This is the visible front of a plate sealer's drawer, and it also senses trapped fingers: it floats 3.5 mm forward when something pushes from behind. Datum: midplane, lower edge of the housing's mouth, and the tray's front face, y forwards.

The mouth is 161 mm wide and 70 mm high. Behind it the press frame's sides stand 159 mm apart and, with the drawer shut, reach forward to y = 8. Shut, the part should be flush with the housing, whose face bows in height with a radius of 2,500 mm. Its foremost point is at y = 19.5, z = 106, and it falls back 4.5 mm towards x = ±85.5.

A floating plate, its front at y = 1.5, takes 2.9 mm screws at x = ±58, z = 26 and 54. A switch board, its front at y = 9.2, takes two more at x = ±18, z = 48. A key of 21 × 5.5 mm comes through at z = 56. The board's lead leaves under the tray's lower edge, at z = 8. The tray's front is 143 mm wide and reaches z = 64. Behind it the tray's floor, with its flanges, is 156 mm wide and lies between z = 1 and 11.

Flame-retardant, wiped with ethanol, 1,500 a year.

A curved show face with bosses behind it, at 1,500 a year, justifies a mould. PC-ABS V0 is tough and flame-retardant. Its resistance to ethanol is still to be tested.

The part is a shell with 2.5 mm walls, open to the rear. Its sides draft by 0.7°, so it leaves the mould without slides. At the rear it measures 157 × 65 mm, which leaves 2 mm at the sides of the mouth and 2.5 mm above and below, but only 1 mm to each of the press frame's sides.

Top and side walls reach 3 mm back past the tray's front face and cover its edge. They stand out beyond the tray's front, by 3.5 mm at the top and 7 mm at the sides, but only 0.5 mm beside the tray's floor, up to z = 11. A caught finger should push on them and lift the front, which is to be tested. The bottom wall stops at the tray's face and leaves the lead its way out.

Six bosses of 5.8 mm end on the floating plate and on the board. Their own walls are 1.9 to 2 mm thick at the foot, nearly 0.8 of the face's wall where 0.6 is the usual limit, so on a plain face the show side could sink and be marked. Each foot therefore has a groove round it in the back of the face, about 1 mm wide and 0.75 mm deep, and its 2.3 mm pilot hole runs equally far into the face. That leaves 1.75 mm of face there. The largest ball that fits in the foot shrinks from 2.9 to 2.3 mm, less than the face's own 2.5 mm. The key's opening has 0.4 mm of play all round.

CAD program (CadQuery, mm):

```python
"""Drawer front, placed as with the drawer open. Forwards is -Y; the brief's datum lies at y = -176, z = 94."""

from math import cos, radians, tan
import cadquery as cq

HALF = 85.5
TOP = 362
WALL, DRAFT = 2.5, 0.5
GROOVE_D, GROOVE_DEPTH = 8.2, 0.75  # round the foot of each boss, against sink marks
NOSE_Y, NOSE_Z, BOW_R, CROWN, BLEND_R = -61.5, 200, 2500, 4.5, 50
BROW_Y, SLOPE = -15, 21
KEY_Z = 150
KEY = (21, 5.5)
KEY_BOARD_Y = -185.2
KEY_BOARD_Z = 142
KEY_SCREW_X = 18
PLATE_T = 3
STROKE, FRONT_HALF, FRONT_LOW, FRONT_TOP, FRONT_BACK, FRONT_STEP = 134, 78.5, 96.5, 161.5, -173, 3.5
TRAY_FRONT = FRONT_BACK - PLATE_T
FRONT_PLATE = (136, 46, 1.5)
FLOAT_Z = 134
FRONT_SCREWS = [(x, FLOAT_Z + z) for x in (58, -58) for z in (-14, 14)]
FLOAT_Y = TRAY_FRONT - FRONT_PLATE[2]
FRONT = (0, -1, 0)


def rounded(width, height, radius):
    return cq.Sketch().rect(width, height).vertices().fillet(radius)


def behind_face(inset):
    """All that lies behind the sloped and crowned front, or behind a skin so far inside it."""
    brow = BROW_Y + inset / cos(radians(SLOPE))
    outline = [
        (20, 0),
        (20, TOP + 10),
        (brow + 10 * tan(radians(SLOPE)), TOP + 10),
        (brow - TOP * tan(radians(SLOPE)), 0),
        (20, 0),
    ]
    sections = []
    for x in (-HALF - 5, 0, HALF + 5):
        section = (
            cq.Sketch()
            .polygon(outline)
            .push([(NOSE_Y + CROWN * (x / HALF) ** 2 + BOW_R, NOSE_Z)])
            .circle(BOW_R - inset, mode="i")
            .reset()
            .vertices("<X")
            .fillet(BLEND_R - inset)
        )
        sections.append(section.moved(cq.Location(cq.Vector(0, 0, x))))
    return cq.Workplane("YZ").placeSketch(*sections).loft()


def boss(x, y, z, d, length):
    """A drafted post that rises forward from its end at y."""
    return cq.Workplane(
        obj=cq.Solid.makeCone(d / 2, d / 2 + length / 90, length, cq.Vector(x, y, z), cq.Vector(*FRONT))
    )


def pilot(x, y, z, d):
    """Drafted core for a screw's pilot hole, or for the groove round a boss."""
    return cq.Workplane(
        obj=cq.Solid.makeCone(d / 2, d / 2 - 0.45, 45, cq.Vector(x, y, z), cq.Vector(*FRONT))
    )


def front_body(inset):
    return (
        cq.Workplane("XZ", origin=(0, FRONT_BACK + STROKE, (FRONT_LOW + FRONT_TOP) / 2))
        .placeSketch(rounded(2 * (FRONT_HALF - inset), FRONT_TOP - FRONT_LOW - 2 * inset, 3.2 - inset))
        .extrude(30, taper=DRAFT + 0.2)
        .intersect(behind_face(inset))
        .translate((0, -STROKE, 0))
    )


skin = front_body(1)
hollow = front_body(WALL)
relief = front_body(WALL - GROOVE_DEPTH)

front = front_body(0).faces("<Y").edges().fillet(1.5).cut(hollow)
front = front.cut(
    cq.Workplane("XY", origin=(0, (TRAY_FRONT + FRONT_BACK) / 2, FRONT_LOW))
    .box(2 * HALF, PLATE_T, FRONT_STEP, centered=(True, True, False))
)

for spots, y in ((FRONT_SCREWS, FLOAT_Y), ([(s * KEY_SCREW_X, KEY_BOARD_Z) for s in (1, -1)], KEY_BOARD_Y)):
    for x, z in spots:
        front = front.cut(pilot(x, y, z, GROOVE_D).intersect(relief))
        front = front.union(boss(x, y, z, 5.8, 22).intersect(skin))
        # as deep as the groove, so that the foot is no thicker than the face
        front = front.cut(pilot(x, y, z, 2.3).intersect(relief))

front = front.cut(
    cq.Workplane("XZ", origin=(0, -STROKE - 55, KEY_Z))
    .placeSketch(rounded(KEY[0] + 0.8, KEY[1] + 0.8, 0.9))
    .extrude(10)
)

result = front
```
